A brass valve block with its fittings, 2.5 kg, has to hang from a cabinet's rear wall. Datum: the block's underside, midway between its two M5 threads, which are 36 mm apart across the cabinet. The load's centre is 28 to the left.

The wall's inner face is 69 behind. It has two 5.5 holes, also 36 apart, 27 below the datum. The wall goes on last, and its M5 screws can be turned only from outside.

The block is already piped to a gas port in the wall. Before it is clamped it must be free to move 2 mm forwards and backwards, so that the port can seat. Above the bracket's way to the wall, the port's hexagon reaches 1.5 below the datum, and a plate against the wall, 4.8 thick, reaches 9 below.

The place is dry, at up to about 50 °C. Make 400 a year.

One folded strip does the job: a shelf under the block, a slope, and a flange on the wall. It is cut by laser from 1.9 mm galvanised sheet, which needs no further coating.

The slope falls 13 mm on its way back. A level shelf would run into the port's hexagon and the plate; this one passes about 3 mm under the plate.

The strip is 56 mm wide, which leaves 10 mm from each screw's centre to the edge. Under its own load the block bends it with 25 N × 69 mm = 1.7 N m, or 66 MPa across the flange's holes; its off-centre weight adds 10 MPa of shear.

Two slots in the shelf, 5.5 mm wide with 4 mm of travel, let the block move 2 mm each way before its screws are tightened.

The flange has two 6.4 mm holes for M5 clinch nuts. They stay in place when the wall is fitted, so the screws need no hand inside.

CAD program (CadQuery, mm):

```python
"""Block bracket. The shelf's upper face lies at z = 0, under the valve block; behind it the shelf falls away under the return coupling."""

import math

import cadquery as cq

THIN, MEDIUM, THICK = 1.52, 1.9, 3.04  # steel sheet
BEND_R = {THIN: 1.5, MEDIUM: 2, THICK: 3}  # inside radius
CLEAR = {3: 3.4, 4: 4.5, 5: 5.5, 6: 6.6, 8: 8.5}
CLINCH = {3: (4.2, 6.3, 1.5), 4: (5.4, 7.9, 2), 5: (6.4, 8.7, 2), 6: (8.7, 11, 4)}  # shank, body, height
DEPTH = 390
FASCIA_Y = 2.5
REAR_OUT = DEPTH - FASCIA_Y
REAR_IN = REAR_OUT - THIN
SLOT_TRAVEL = 4
BLOCK_Y = 317
BLOCK_W = 38
BRACKET_W = 56
BRACKET_BOLTS = 36
BRACKET_FALL = 14
BRACKET_DROP = 38
BRACKET_SCREW_DROP = 27

wall, bolts = REAR_IN - BLOCK_Y, (-BRACKET_BOLTS / 2, BRACKET_BOLTS / 2)

# Sharp corners of the folded section, as (y, z)
slope = math.atan2(BRACKET_FALL - MEDIUM / 2, wall - MEDIUM / 2 - BLOCK_W / 2)
shift_1 = MEDIUM / 2 * math.tan(slope / 2)
shift_2 = MEDIUM / 2 * math.tan((math.pi / 2 - slope) / 2)
outer = [(BLOCK_W / 2 + shift_1, 0), (wall, -BRACKET_FALL + shift_2)]
inner = [(BLOCK_W / 2 - shift_1, -MEDIUM), (wall - MEDIUM, -BRACKET_FALL - shift_2)]

bracket = (
    cq.Workplane("YZ")
    .polyline([(-12, 0), *outer, (wall, -BRACKET_DROP), (wall - MEDIUM, -BRACKET_DROP), *reversed(inner), (-12, -MEDIUM)])
    .close()
    .extrude(BRACKET_W / 2, both=True)
)
for corners, radius in ((outer, BEND_R[MEDIUM] + MEDIUM), (inner, BEND_R[MEDIUM])):
    for y, z in corners:
        bracket = bracket.edges(cq.selectors.NearestToPointSelector((0, y, z))).fillet(radius)

# Slots for the block's screws
slots = (
    cq.Workplane("XY")
    .pushPoints([(x, 0) for x in bolts])
    .slot2D(SLOT_TRAVEL + CLEAR[5], CLEAR[5], 90)
    .extrude(-MEDIUM)
)

# Holes for the clinch nuts
holes = (
    cq.Workplane("XZ", origin=(0, wall, -BRACKET_SCREW_DROP))
    .pushPoints([(x, 0) for x in bolts])
    .circle(CLINCH[5][0] / 2)
    .extrude(MEDIUM)
)

result = bracket.cut(slots).cut(holes)
```
